This is the left side plate of a moving lid that shuts the slot behind a robot's arm. It links the lid to its hinge at the front and to its guide at the rear.

From the hinge axis, with forward and up positive: the lid is 4.8 mm aluminium, and its underside is an arc of radius 1,095.2 mm about (-435.6, -978.4), from (10, 22) to (-839, 40). The hinge is a 19 mm rod inside the plate, tapped M8 in its end. The guide is a shoulder screw of 6.5 mm at (-823.5, 32.2). It passes through the plate into a 25.4 mm square bar inside.

The shroud's edge runs 2 mm outside the plate. The floor lies 5.4 mm below the hinge and begins 251 mm behind it; nearer the hinge it is open. At the end of travel the hinge sinks 11 mm. Loads are the lid's weight and a leaning hand. Six a year.

The plate can be permanently joined along the lid's arc, so I choose the same family of alloy: 5052, 6.35 mm, laser cut. The top edge follows the lid's underside exactly and needs no fitting before welding.

The lower edge runs 10 to 18 mm above the floor. That keeps over 8 mm when the hinge sinks, and makes the plate about 107 mm deep at mid-length, which stiffens a thin lid far more than thicker sheet would. Near the hinge, where the floor is open, the plate dips 20 mm below the axis to surround the screw.

With only 2 mm outside, no screw head may stand proud at the hinge, so that hole is countersunk for M8; the sink takes 4.5 of the 6.35 mm. The guide's hole is reamed to 6.53 mm, so the shoulder screw locates the plate without rattle.

CAD program (CadQuery, mm):

```python
"""Left panel cheek.

x is forward and y is up from the floor; the hinge axis is at (125.6, 5.4). z runs inward from the plate's outer face.
"""

import math
import cadquery as cq

FRAME = 6.35
THICK_SHEET = 4.76
CLEAR = {3: 3.4, 4: 4.5, 5: 5.5, 6: 6.6, 8: 9, 10: 11, 12: 13.5, 16: 17.5, 20: 22}
PANEL_CENTRE = (-310, -973)
PANEL_R = 1100
PANEL_ENDS = (66, 111.6)
PANEL_BAR = 25.4
PANEL_DROP = 29


def polar(radius, degrees, centre=(0, 0)):
    return centre[0] + radius * math.cos(math.radians(degrees)), centre[1] + radius * math.sin(math.radians(degrees))


PANEL_BAR_ANGLE = PANEL_ENDS[1] - 0.6
PANEL_HINGE = polar(PANEL_R - PANEL_DROP, PANEL_ENDS[0], PANEL_CENTRE)
PANEL_PIN = polar(PANEL_R - THICK_SHEET - PANEL_BAR / 2 - 0.05, PANEL_BAR_ANGLE, PANEL_CENTRE)
GUIDE_SCREW = (6.5, 25, 5, 9.5)


def outer_face(point):
    """A workplane on the plate's outer face, looking out, so that holes run inward."""
    return cq.Workplane(cq.Plane(origin=(*point, 0), xDir=(1, 0, 0), normal=(0, 0, -1)))


front, crown, rear = (polar(PANEL_R - THICK_SHEET, turn, PANEL_CENTRE) for turn in (PANEL_ENDS[0], 90, PANEL_ENDS[1]))
y, z = PANEL_HINGE

result = (
    cq.Workplane("XY")
    .moveTo(*front)
    .threePointArc(crown, rear)
    .lineTo(*polar(PANEL_R - THICK_SHEET - PANEL_BAR, PANEL_ENDS[1], PANEL_CENTRE))
    .lineTo(PANEL_PIN[0], 10)
    .lineTo(-100, 18)
    .lineTo(y, z - 20)
    .lineTo(y + 16, z - 12)
    .lineTo(y + 21, z + 4)
    .close()
    .extrude(FRAME)
    .copyWorkplane(outer_face(PANEL_HINGE))
    .cskHole(CLEAR[8], 2.24 * 8, 90)
    .copyWorkplane(outer_face(PANEL_PIN))
    .hole(GUIDE_SCREW[0] + 0.03)
)
```
